Two 9 mm cables leave the back of a wheel motor side by side, and this piece holds and covers them where they enter. A tug must not reach the soldered cores, and dust must stay out.

It sits on the rear cover's flat end face. With x outward from the axle, the cover has M2.5 threads at x = 24 and 35.5, y = ±12.8, and a slot for the cores from x = 29 to 39.4, 18 wide. The cables come from the axle's side, centred at y = ±4.7 and 5.3 above the face, and their jackets end at x = 29. A rubber grommet fills x = 19.3 to 23.8, 20.8 wide and 11.1 high, with a 2 mm high bead running round the slot. The cover has one clamp tooth, at x = 26.2. Stay within 52 mm of the axle. 2,000 a year.

Nearly all the work here is in the inside shape: a mouth, a grommet seat, a clamp and a room where the cores turn down. All of it opens toward the sole, so one die pull forms it. That makes it an A380 die casting, with only the screw holes drilled.

The grommet's seat is 10.8 mm high, which squeezes the rubber by 0.3 mm round both cables. The bead's groove is 1.6 mm deep against 2 mm of rubber and seals the sole.

Two teeth hang from the roof at x = 24.4 and 28, on either side of the cover's tooth. They stop 9.1 mm above the face, where the jackets reach 9.8, so each bites 0.7 mm. The four screws that hold the block also close this clamp.

Outside it is 32.4 mm wide and 12.5 high, with sloping sides and 2° of draft. Counterbores sink the screw heads and leave 6.5 mm under them.

The model, in FreeCAD:

```python
"""Cable block."""

import FreeCAD as App
import Part
from FreeCAD import Vector
from math import hypot, radians, tan

CABLE_SLOT_X = (29, 39.4)
CABLE_SLOT_W = 18
BLOCK_X, BLOCK_W, BLOCK_H, BLOCK_EAVE, BLOCK_RIDGE_W, BLOCK_DRAFT = (18, 44.8), 32.4, 12.5, 9.3, 15.4, 2
BLOCK_HIP_X, BLOCK_NOSE_H = 38, 6.5
BLOCK_SPOTS, BLOCK_GRIP = [(x, y) for x in (24, 35.5) for y in (-12.8, 12.8)], 6.5
SCREW_HOLE_D, COUNTERBORE_D = 2.9, 4.7
CABLE_D = 9
CABLE_H = 5.3
GROMMET_X = (19.3, 23.8)
GROMMET_W = 20.8
GROMMET_H = 10.8
BEAD_W = (GROMMET_W - CABLE_SLOT_W) / 2
BEAD_SEAT = 1.6
CLAMP_W, CLAMP_PITCH, CLAMP_TOOTH_T, BITE = 18.8, 1.8, 1.2, 0.7  # behind the grommet, two teeth of the block and one of the cover grip the jackets
CLAMP_TEETH = [GROMMET_X[1] + CLAMP_TOOTH_T / 2 + k * CLAMP_PITCH for k in range(3)]
JACKET_END = CLAMP_TEETH[2] + 1


def prism(points, direction):
    """A closed polygon, extruded."""
    points = [Vector(*p) for p in points]
    return Part.Face(Part.makePolygon(points + points[:1])).extrude(Vector(*direction))


def frustum(base, top, height):
    """A solid between two level rectangles (x from, x to, width), the base at z = 0."""
    wedge = Part.makeWedge(base[0], 0, -base[2] / 2, -top[2] / 2, top[0],
                           base[1], height, base[2] / 2, top[2] / 2, top[1])
    wedge.rotate(Vector(0, 0, 0), Vector(1, 0, 0), 90)
    return wedge


def drafted(span, width, height, draft):
    """A box that narrows by draft on all four walls as it runs upward."""
    inset = height * tan(radians(draft))
    return frustum((span[0], span[1], width), (span[0] + inset, span[1] - inset, width - 2 * inset), height)


def arch(span, width, height, corner):
    """A drafted, round-shouldered room over both cables."""
    room = drafted(span, width, height, 3)
    shoulders = [e for e in room.Edges if e.CenterOfMass.z > height - 0.01 and abs(e.CenterOfMass.y) > 1]
    return room.makeFillet(corner, shoulders)


def clamp_tooth(x, width, root, tip):
    """A drafted bar across both cables."""
    wires = []
    for z in (root, tip):
        inset = (root - z) * tan(radians(5))
        dx, dy = CLAMP_TOOTH_T / 2 - inset, width / 2 - inset
        wires.append(Part.makePolygon([Vector(x - dx, -dy, z), Vector(x + dx, -dy, z), Vector(x + dx, dy, z),
                                       Vector(x - dx, dy, z), Vector(x - dx, -dy, z)]))
    return Part.makeLoft(wires, True, True)


def bead_plan(height):
    """The drafted bead seat, with two round corners at its far end."""
    inset = height * tan(radians(3))
    start, bend = GROMMET_X[0], CABLE_SLOT_X[1]
    end = bend + BEAD_W
    long_part = frustum((start, bend, GROMMET_W), (start + inset, bend, GROMMET_W - 2 * inset), height)
    end_part = frustum((bend, end, CABLE_SLOT_W), (bend, end - inset, CABLE_SLOT_W), height)
    corner = Part.makeCone(BEAD_W, BEAD_W - inset, height, Vector(bend, CABLE_SLOT_W / 2, 0), Vector(0, 0, 1), 90)
    other_corner = corner.mirror(Vector(0, 0, 0), Vector(0, 1, 0))
    return long_part.multiFuse([end_part, corner, other_corner]).removeSplitter()


def block_rooms():
    """Cable mouth, clamp, grommet seat, wiring room and bead seat of the cable block."""
    roof = GROMMET_H - 0.8
    mouth = arch((BLOCK_X[0] - 2, GROMMET_X[0] + 2), GROMMET_W - 1.4, roof, 4.3)
    clamp = arch((GROMMET_X[1] - 2, JACKET_END + 1), CLAMP_W, roof, 4)
    for x in CLAMP_TEETH[::2]:
        clamp = clamp.cut(clamp_tooth(x, CLAMP_W, roof, CABLE_H + CABLE_D / 2 - BITE))
    grommet = arch(GROMMET_X, GROMMET_W, GROMMET_H, 5)
    wiring = arch((JACKET_END, CABLE_SLOT_X[1]), CABLE_SLOT_W, 8.5, 2)
    return grommet.multiFuse([mouth, clamp, wiring, bead_plan(BEAD_SEAT)]).removeSplitter()


def block_body():
    """The cable block's outside: a hipped roof on drafted walls."""
    side, ridge = BLOCK_W / 2, BLOCK_RIDGE_W / 2
    height = BLOCK_H + 1
    body = drafted(BLOCK_X, BLOCK_W, height, BLOCK_DRAFT)

    # the slanted walls between the sides and the nose lean inward by the same draft
    dx, dy = BLOCK_X[1] - BLOCK_HIP_X, side - ridge
    lean = height * tan(radians(BLOCK_DRAFT)) / hypot(dx, dy)
    for s in (-1, 1):
        corner = [(BLOCK_HIP_X - dx, s * (side + dy), 0),
                  (BLOCK_X[1] + dx, s * (ridge - dy), 0),
                  (BLOCK_X[1] + dx, s * (side + dy), 0)]
        body = body.cut(prism(corner, (-dy * lean, -s * dx * lean, height)))

    section = [(0, -side, 0), (0, side, 0), (0, side, BLOCK_EAVE),
               (0, ridge, BLOCK_H), (0, -ridge, BLOCK_H), (0, -side, BLOCK_EAVE)]
    body = body.common(prism(section, (BLOCK_X[1], 0, 0)))

    nose = [(BLOCK_X[1], -side, BLOCK_NOSE_H), (BLOCK_X[1], -side, BLOCK_H), (BLOCK_HIP_X - 0.5, -side, BLOCK_H)]
    return body.cut(prism(nose, (0, BLOCK_W, 0))).removeSplitter()


block = block_body().cut(block_rooms())

# block screws
for x, y in BLOCK_SPOTS:
    block = block.cut(Part.makeCylinder(SCREW_HOLE_D / 2, BLOCK_H, Vector(x, y, 0)))
    block = block.cut(Part.makeCylinder(COUNTERBORE_D / 2, BLOCK_H - BLOCK_GRIP, Vector(x, y, BLOCK_GRIP)))

result = block.removeSplitter()
Part.show(result)
```
